Fertiliser granules can bridge over a drone's outlet. This part turns with the spreading disc and keeps them moving in the chamber above.

Heights are from the disc's underside, on its axis:

- disc boss: 16 mm across, top at 16, with a 6.3 mm blind bore whose floor is at 5.5; a cross hole for an M3 screw at 9.5
- moving shutter from 20.1 to 21.6, with an 8 mm slot round the axis
- chamber floor from 22.1 to 24.6, with a 7 mm hole. The part is dropped in through it from above.
- chamber: 42 mm across, roofed at 61

Two granules of 4 mm must fit between the part and the chamber's wall. The disc turns at 1,000 rpm; its motor can stall at 0.25 N m. Fertiliser dust and rinse water are constant. Sixty are needed yearly.

The part must pass a 7 mm hole yet reach sideways above it, so it is a 6 mm rod with a bent finger at the top. The straight end goes through first.

The stem runs from 5.5 to 27.5 mm, which puts the bend 2.9 mm above the chamber's floor. A 60° bend of 9 mm radius and an 8 mm finger follow. The tip reaches 12.9 mm from the axis and leaves 8.1 mm to the wall, room for two granules.

If the finger jams, the stalled motor pushes with 0.25 / 0.0114 = 22 N. At the boss's mouth that bends the rod with 22 x 23 / 21 = 24 MPa, which is small for 304 stainless.

An M3 thread across the rod takes the screw through the boss, so the stirrer cannot turn or lift. Cut rod, one bend and one tapped hole suit 60 a year. It is tumbled and passivated.

The model, in CadQuery:

```python
"""Stirrer. A rod with a bent finger; z = 0 is the underside of the disc."""

import math

import cadquery as cq

STIRRER_SCREW_Z = 9.5
STIRRER_D, STIRRER_FOOT, STIRRER_STEM, STIRRER_BEND, STIRRER_TURN, STIRRER_FINGER = 6, 5.5, 22, 9, 60, 8  # passes the walls by two granules

knee = STIRRER_FOOT + STIRRER_STEM


def bend(turn):
    """Point (y, z) on the bend after the given turn in degrees."""
    a = math.radians(turn)
    return STIRRER_BEND * (1 - math.cos(a)), knee + STIRRER_BEND * math.sin(a)


path = (
    cq.Workplane("YZ")
    .moveTo(0, STIRRER_FOOT)
    .lineTo(0, knee)
    .threePointArc(bend(STIRRER_TURN / 2), bend(STIRRER_TURN))
    .polarLine(STIRRER_FINGER, 90 - STIRRER_TURN)
)
screw = (
    cq.Workplane("XZ", origin=(0, 0, STIRRER_SCREW_Z))
    .circle(3 / 2)
    .extrude(STIRRER_D, both=True)
)  # M3
stirrer = (
    cq.Workplane("XY", origin=(0, 0, STIRRER_FOOT))
    .circle(STIRRER_D / 2)
    .sweep(path)
    .cut(screw)
)

result = stirrer
```
